Along the sloping edge of a substation's gable runs a hollow trim, from the eaves to the ridge. It stands on a vertical steel gable plate; the slope is 13.8 degrees and 1,344 mm long. A cap covers its top, 158 mm above the slope's base line, and turns down 45 mm in front of the plate. The cap has four 4.8 mm tapping screws, 110, 490, 870 and 1,250 mm from the eaves, 22.5 mm ahead of the plate. Inside the trim stands a 35 mm threaded boss against the plate, 647 mm from the eaves; an M16 eye bolt reaches it from above, but the trim carries none of that load. Cladding boards 20 mm thick lie on the plate, and their ends slide up into the trim from below. It stands in all weathers. 400 a year.

The trim carries only itself and its cap, so 1.5 mm DC01 is enough. It is laser-cut, folded and painted with the roof.

The section is a channel that opens toward the gable plate: a top flange of 45 mm, a face of 158 mm and a lip of 15 mm at the foot. The lip stiffens the visible edge and ends 30 mm from the plate. The 20 mm boards slide up through that slot, so their ends are hidden and can be cut square. Water drains there too. The 35 mm boss fits in the 43.5 mm of depth inside.

At the eaves a folded end closes the channel. At the ridge it is cut plumb, so that it meets the opposite slope's trim in a straight weld. The top flange has four 3.8 mm pilots for the cap's screws and an 18 mm hole, 17.5 mm from the plate, for the eye bolt.

The part in CadQuery (millimetres):

```python
"""Right barge board."""

from math import atan2, degrees, hypot, radians, tan
import cadquery as cq


def row(count, pitch, middle=0):
    """Evenly spaced places about a middle."""
    return [middle + (k - (count - 1) / 2) * pitch for k in range(count)]


CLEAR = {5: 5.5, 6: 6.6, 8: 9, 10: 11, 12: 13.5, 16: 18}
ROOFING_PILOT = 3.8
WIDTH = 2300
OVERHANG = 155
RISE = 320
ROOF_HALF = WIDTH / 2 + OVERHANG
SLOPE, SLOPE_L = degrees(atan2(RISE, ROOF_HALF)), hypot(RISE, ROOF_HALF)
BARGE_H = 158
BARGE_DEPTH = 45
BARGE_LIP = 15
TRIM_T = 1.5
CAP_W = 115
CAP_SCREWS = row(4, 380, -680)
PURLIN_X = row(3, 340, -650)
EYE_BOSS_D = 35
GUSSET_T = 6
EYE_X = PURLIN_X[1] + GUSSET_T / 2


def ridge_x(z):
    """Where a layer of the slope meets the ridge plane."""
    return -SLOPE_L - z * tan(radians(SLOPE))


def plumb_cut(top):
    """The end at the ridge, square through the flanges; the weld fills the notch."""
    bend = 2 * TRIM_T
    edge = [(ridge_x(0), -10), (ridge_x(0), bend), (ridge_x(top - bend), top - bend), (ridge_x(top - bend), 200)]
    return (
        cq.Workplane("XZ")
        .polyline([*edge, (ridge_x(400), 200), (ridge_x(400), -10)])
        .close()
        .extrude(CAP_W, both=True)
    )


def barge_board():
    bend = 2 * TRIM_T
    back = -BARGE_DEPTH
    board = (
        cq.Workplane("YZ", origin=(ridge_x(200), 0, 0))
        .moveTo(0, BARGE_H)
        .lineTo(back + bend, BARGE_H)
        .tangentArcPoint((back, BARGE_H - bend), relative=False)
        .lineTo(back, bend)
        .tangentArcPoint((back + bend, 0), relative=False)
        .lineTo(back + BARGE_LIP, 0)
        .lineTo(back + BARGE_LIP, TRIM_T)
        .lineTo(back + bend, TRIM_T)
        .tangentArcPoint((back + TRIM_T, bend), relative=False)
        .lineTo(back + TRIM_T, BARGE_H - bend)
        .tangentArcPoint((back + bend, BARGE_H - TRIM_T), relative=False)
        .lineTo(0, BARGE_H - TRIM_T)
        .close()
        .extrude(-bend - ridge_x(200))
    )
    # closes the end at the eaves
    end = (
        cq.Workplane("XY", origin=(0, 0, bend + 1))
        .moveTo(-2 * bend, back)
        .lineTo(-bend, back)
        .tangentArcPoint((0, back + bend), relative=False)
        .lineTo(0, 0)
        .lineTo(-TRIM_T, 0)
        .lineTo(-TRIM_T, back + bend)
        .tangentArcPoint((-bend, back + TRIM_T), relative=False)
        .lineTo(-2 * bend, back + TRIM_T)
        .close()
        .extrude(BARGE_H - 2 * (bend + 1))
    )
    top = cq.Workplane("XY", origin=(0, 0, BARGE_H))
    return (
        board.union(end)
        .cut(plumb_cut(BARGE_H))
        .copyWorkplane(top)
        .pushPoints([(x, -BARGE_DEPTH / 2) for x in CAP_SCREWS])
        .hole(ROOFING_PILOT, 10)
        .copyWorkplane(top)
        .pushPoints([(EYE_X, -EYE_BOSS_D / 2)])
        .hole(CLEAR[16], 10)
    )


result = barge_board()
```
